Give the operator a handhold low on each side of an X-ray tube head. The head's formed plastic shell has a straight side, 358 mm from the centre at its lower rim. Below the rim it slopes inward at 32° from the vertical to a flat underside 57 mm down, with a 14 mm radius between slope and underside. The shell's rounded front corner begins 76 mm ahead of the grip's chosen middle. The hold must take a 100 N pull by hand, have no sharp edge and stand up to disinfectant. Both sides should use the same piece; that makes 300 a year.

The seat is a sloped plastic shell, so the grip is shaped to lie against it and be glued, with no screws into a thin wall. It is symmetrical front to back and therefore fits both sides when turned round.

It is 148 mm long, 74 mm each way from its middle, and so stays on the shell's straight part. It hangs 23 mm below the head's underside. A finger recess 84 mm wide is cut into its outer face. The recess is 14 mm deep at its floor. Left as the side and front outlines cut them, the edges where the two outlines meet, and those round the recess, would be sharp; the floor's outer edge, where the fingers pull, would have only 62°. So every edge that a hand can reach is rounded to a radius of at least 1.5 mm. The recess's lower corners have 6 mm, so that its rim runs round without a break.

The body is hollow towards the shell, with 3 mm walls. Where the recess's back wall runs out against the slope it would end in a feather edge; it is cut off blunt at 1.8 mm, and its front edge is rounded like the rest. Powder-printed PA12 makes this hollow with its undercut recess without a mould, which 300 small pieces would hardly repay.

CAD program (CadQuery, mm):

```python
"""Head grip. Hollow against the shell.

x runs out from the head's centre, y to the rear from the grip's middle, z up from the floor; the shell's lower rim is at z = 2392.
"""

import math
import cadquery as cq

WALL = 3
PAST = 16
HEAD_X, HEAD_Z, HEAD_RIM_Z = 358, (2335, 2630), (2392, 2574)


def prism(plane, corners, wall):
    """A long bar with the outline through the corners; with wall, the room inside."""
    profile = plane.polyline(corners).close()
    if wall:
        profile = profile.offset2D(-wall)
    return profile.extrude(80, both=True)


def eased(body, radius, least=40):
    """The body with its sharp edges rounded."""
    faces = body.faces().vals()

    def sharp(edge):
        middle = edge.positionAt(0.5)
        first, second = [f.normalAt(middle) for f in faces if any(edge.isSame(e) for e in f.Edges())]
        return math.degrees(first.getAngle(second)) > least

    return body.edges().filter(sharp).fillet(radius)


def head_bottom_form():
    """The shell's straight side and underside along the grip, run on past the rim."""
    slope = math.tan(math.radians(32))
    rim_x = HEAD_X - 0.4
    depth = HEAD_RIM_Z[0] - HEAD_Z[0]
    return (
        cq.Workplane("XZ")
        .polyline([
            (200, HEAD_Z[0]),
            (rim_x - depth * slope, HEAD_Z[0]),
            (rim_x + PAST * slope, HEAD_RIM_Z[0] + PAST),
            (200, HEAD_RIM_Z[0] + PAST),
        ])
        .close()
        .extrude(100, both=True)
        .edges("|Y").edges("<Z").edges(">X")
        .fillet(14)
    )


RECESS_X, RECESS_W, RECESS_Z = 345, 84, (2345, 2369)        # the grip's finger recess: its back wall ends bluntly against the shell
GRIP_EDGE, RECESS_R = 1.5, 6                                # on the edges that a hand meets; in the recess's lower corners, so that its rim is one smooth line


def head_grip_form(wall):
    corners = [(305, 2336, 3.5), (312, 2312, 6), (342, 2312, 12), (372, 2368, 8), (353, 2386, 3.5), (320, 2386, 3.5)]
    side = prism(cq.Workplane("XZ"), [(x, z) for x, z, _ in corners], wall)
    for x, z, radius in corners:
        side = side.edges("|Y").edges(cq.selectors.NearestToPointSelector((x, 0, z))).fillet(radius - wall)

    # runs on below the side outline, to meet it at a clear angle
    front = (
        prism(
            cq.Workplane("YZ", origin=(345, 0, 0)),
            [(47, 2302), (74, 2355), (74, 2395), (-74, 2395), (-74, 2355), (-47, 2302)],
            wall,
        )
        .edges("|X").edges(">>Z[1]")
        .fillet(10 - wall)
    )
    body = side.intersect(front)

    if wall:
        recess = cq.Workplane(
            "XY", origin=(RECESS_X - wall, -RECESS_W / 2 - wall, RECESS_Z[0] - wall)
        ).box(50, RECESS_W + 2 * wall, 60, centered=False)
        return body.cut(recess)

    # right through; the back wall is put in once the edges are rounded
    slot = (
        cq.Workplane("XY", origin=(290, -RECESS_W / 2, RECESS_Z[0]))
        .box(110, RECESS_W, 2400 - RECESS_Z[0], centered=False)
        .edges("|X").edges("<Z")
        .fillet(RECESS_R)
    )
    back = (
        cq.Workplane("XY", origin=(RECESS_X - 15, -RECESS_W / 2 - 2, RECESS_Z[0] - 5))
        .box(15, RECESS_W + 4, RECESS_Z[1] - RECESS_Z[0] + 5, centered=False)
        .edges("|Y").edges(">Z").edges(">X")
        .fillet(GRIP_EDGE)
    )
    return eased(body.cut(slot), GRIP_EDGE).union(back)


result = head_grip_form(0).cut(head_grip_form(WALL)).cut(head_bottom_form())
```
